- Front piece of a pool cleaner's deck. It hides a latch and keeps it down.
- Datum: the deck's base plane, u forward from the cleaner's middle, y left, h up.
- It fills the front of a recess 334.8 × 290.8 mm with R44 corners, centred at u 1. The deck's top is at h 10.5.
- The filter lid ends at u 108. Its lip, 28 wide, reaches u 113.
- Fingers must get under the lid's edge on both sides of the lip.
- The latch slides 5 mm forward, its top at h 7.8. Its thumb tab, 18 wide and 3 thick, stands at u 121 to 124 when shut. This piece stops it both ways.
- Screw bosses in the base, for tapping screws 4.2 × 16: (156, ±66).
- Two hull screws must stay within a driver's reach. They stand upright, while the deck falls 6.7° toward the nose: their heads sit at u 128, h -37.5, and their axes cross the deck's plate at u 122.5, y ±136.
- Hand loads; sun and chlorinated water.
- Yearly need: 20,000.

This is a visible plate that also works as the latch's ceiling and stop. ASA keeps its colour in the sun, and injection moulding gives the plate, skirt, ribs and screw wells in one shot.

The plate is 2.5 mm thick, so its underside lies at h 8, 0.2 mm above the latch. A window from u 121 to 129 lets the 3 mm tab travel exactly 5 mm, and its two ends are the stops. It is 18.8 mm wide for a tab of 18.

The rear edge is at u 108.7, 0.7 mm from the lid, with a notch 30 mm wide for the lip. On each side a finger notch 52 mm wide cuts 20 mm into the plate. Two wells stand on the base and take the screws, and ribs reach down to the base so that the thin plate doesn't give under a hand. Holes of 7 mm let a driver through to the hull screws, so this piece can stay on when the top comes off.

The part in FreeCAD (millimetres):

```python
"""Nose cover. Heights count from the hull's seam, 19 below the brief's base plane, so the base lies at TRAY_H.
u and y are the brief's; only COVER_SCREWS have a level x, which on_deck turns into u."""

import FreeCAD as App
import Part
from FreeCAD import Vector
from math import cos, radians, tan

WALL = 2.5
RIB = 1.6
DRAFT = 0.6
BOSS_D = 9
CLEAR_D = 4.6
TILT = 6.7
BODY_L = 402
TRAY_H, DECK_H, DECK_SKIRT_H = 19, 29.5, 24.5
DECK_U = 1
DECK_L = 334
DECK_W = 290
DECK_R = 44
COVER_SCREWS = [(x, y) for x in (-85, 20, 125) for y in (-136, 136)]
NOSE_SCREWS = [(156, -66), (156, 66)]  # into the bosses in the base
DRIVER_D = 7
FINGER_SIZE, FINGER_Y = (20, 52), 68
LID_END = 108
LIP_L = 5
LIP_W = 28
LATCH_U = 110
LATCH_TRAVEL = 5
THUMB_U = 11
THUMB_W = 18
UP, DOWN = Vector(0, 0, 1), Vector(0, 0, -1)


def lean(depth, draft=DRAFT):
    """How far a drafted wall comes in over this depth."""
    return abs(depth) * tan(radians(draft))


def on_deck(x, h):
    """Place along the deck of the upright at x, h above the seam."""
    return x / cos(radians(TILT)) - h * tan(radians(TILT))


FAR = BODY_L / 2


def block(x, y, z0, z1, in_x, in_y):
    """A block between two x and two y at z0, whose walls come in by in_x and in_y at z1."""
    side = 1 if z1 > z0 else -1
    a, b = sorted(-side * v for v in y)
    wedge = Part.makeWedge(x[0], 0, a, a + in_y, x[0] + in_x, x[1], abs(z1 - z0), b, b - in_y, x[1] - in_x)
    wedge.rotate(Vector(0, 0, 0), Vector(1, 0, 0), 90 * side)
    wedge.translate(Vector(0, 0, z0))
    return wedge


def rounded(centre, size, r, z0, z1, draft):
    """A drafted block with conical corners; size and r hold at z0."""
    inset = lean(z1 - z0, draft)
    x0, x1 = centre[0] - size[0] / 2, centre[0] + size[0] / 2
    y0, y1 = centre[1] - size[1] / 2, centre[1] + size[1] / 2
    parts = [
        block((x0, x1), (y0 + r, y1 - r), z0, z1, inset, 0),
        block((x0 + r, x1 - r), (y0, y1), z0, z1, 0, inset),
    ]
    corners = [(x1 - r, y1 - r), (x0 + r, y1 - r), (x0 + r, y0 + r), (x1 - r, y0 + r)]
    for k, (x, y) in enumerate(corners):
        foot = Vector(x, y, z0)
        corner = Part.makeCone(r, r - inset, z1 - z0, foot, UP, 90)
        corner.rotate(foot, UP, 90 * k)
        parts.append(corner)
    return parts[0].multiFuse(parts[1:]).removeSplitter().Solids[0]


start, notch, under = LID_END + 0.7, LIP_W / 2 + 1, DECK_H - WALL
back = LID_END + LIP_L + 1

# a plate with a short skirt
cover = rounded((DECK_U, 0), (DECK_L, DECK_W), DECK_R, DECK_SKIRT_H, DECK_H, 2)
cover = cover.makeFillet(1, [e for e in cover.Edges if e.BoundBox.ZMin > DECK_H - 0.01])
cover = cover.cut(rounded((DECK_U, 0), (DECK_L - 4.4, DECK_W - 4.4), DECK_R - 2.2, DECK_SKIRT_H - 1, under, 2))

# the nose's region of the deck, with room for the lid's lip
z0, z1 = DECK_SKIRT_H - 0.5, DECK_H + 0.5
inset = lean(z1 - z0, 1)
cover = cover.common(block((start, FAR), (-FAR, FAR), z0, z1, inset, inset))
cover = cover.cut(block((start - 10, back), (-notch, notch), z0, z1, -inset, -inset))

# Screw wells, on which a piece of the deck stands.
posts, holes = [], []
for x, y in NOSE_SCREWS:
    r, height = (BOSS_D + 4.2) / 2, DECK_H - 1 - TRAY_H
    posts.append(Part.makeCone(r, r - lean(height, 1), height, Vector(x, y, DECK_H - 1), DOWN))
    r, height = BOSS_D / 2, DECK_H + 1 - TRAY_H - WALL
    holes.append(Part.makeCone(r, r - lean(height, 1), height, Vector(x, y, DECK_H + 1), DOWN))
    holes.append(Part.makeCylinder(CLEAR_D / 2, DECK_H - TRAY_H + 1, Vector(x, y, TRAY_H - 1)))

# A driver reaches these screws of the top cover through the deck, so that the top comes off as one.
for x, y in COVER_SCREWS[-2:]:
    holes.append(Part.makeCylinder(DRIVER_D / 2, WALL + 2, Vector(on_deck(x, DECK_H - WALL / 2), y, under - 1)))

across = [(start + FINGER_SIZE[0] + 3, 36, 100), (back + 2, 100, 126)]
spans = [((u - RIB / 2, u + RIB / 2), (s * y0, s * y1)) for u, y0, y1 in across for s in (-1, 1)]
spans += [((back + 1, DECK_U + DECK_L / 2 - 8), (y - RIB / 2, y + RIB / 2)) for y in (-100, -36, 36, 100)]
inset = lean(under + 1 - TRAY_H)
ribs = [block(x, y, under + 1, TRAY_H, inset, inset) for x, y in spans]

# two notches, where fingers get under the lid's edge
for s in (-1, 1):
    holes.append(rounded((start, s * FINGER_Y), (2 * FINGER_SIZE[0], FINGER_SIZE[1]), 10, under - 1, DECK_H + 1, -2))

# the ends of this window stop the latch
holes.append(Part.makeBox(3 + LATCH_TRAVEL, THUMB_W + 0.8, WALL + 2, Vector(LATCH_U + THUMB_U, -THUMB_W / 2 - 0.4, under - 1)))

cover = cover.multiFuse(posts + ribs).removeSplitter()
for tool in holes:
    cover = cover.cut(tool)

result = cover.removeSplitter()
Part.show(result)
```
